- Closes the underside of a robot arm's foot against dirt and wash water.
- Heights are measured upward from the foot's mounting face, which stands on a flat pedestal.
- The foot has a round recess, 135 mm across, with its roof at 5.5 mm. Six M4 threads sit in that roof on a 125 mm circle, at 15° and every 60° on.
- Inside the screws, a rebate 118 mm across has its roof at 6.85 mm. It holds a foam ring, 109 to 117 mm across and 2 mm thick, to be pressed to 1.35 mm.
- The screws have heads 2.2 mm high. Nothing may reach below the mounting face.
- The only load is the foam's push.
- 400 a year.

This is a flat cover with almost no load, so I cut it by laser from 2 mm 5052-H32 sheet, which resists wash water without paint. Tumbling takes off the burrs.

The disc is 134 mm across and has 0.5 mm of play all round in the recess. It bears on metal from the rebate's edge outward, a band 8 mm wide. That hard stop sets the foam's squeeze at 0.65 mm, about a third, however tight the screws are.

The plate's lower face lies 3.5 mm above the pedestal. The 2.2 mm screw heads leave 1.3 mm free, so no countersinks are needed. Six plain 4.5 mm holes on the 125 mm circle take the M4 screws. They lie outside the foam ring, so water that creeps along a thread is still outside the seal.

The model, in FreeCAD:

```python
"""Base plate. z = 0 is its lower face, which lies 3.5 mm above the foot's mounting face."""

import math
import FreeCAD as App
import Part
from FreeCAD import Vector

CLEARANCE = {2: 2.4, 2.5: 2.9, 3: 3.4, 4: 4.5, 5: 5.5, 8: 9}
BASE_PLATE_R = 67
BASE_PLATE_THICK = 2
BASE_SCREW_R = 62.5
BASE_SCREW_ANGLES = range(15, 360, 60)


def around(r, angle, z=0):
    return Vector(r * math.cos(math.radians(angle)), r * math.sin(math.radians(angle)), z)


def make_base_plate():
    plate = Part.makeCylinder(BASE_PLATE_R, BASE_PLATE_THICK)
    holes = [
        Part.makeCylinder(CLEARANCE[4] / 2, BASE_PLATE_THICK + 2, around(BASE_SCREW_R, a, -1))
        for a in BASE_SCREW_ANGLES
    ]
    return plate.cut(holes)


result = make_base_plate()
Part.show(result)
```
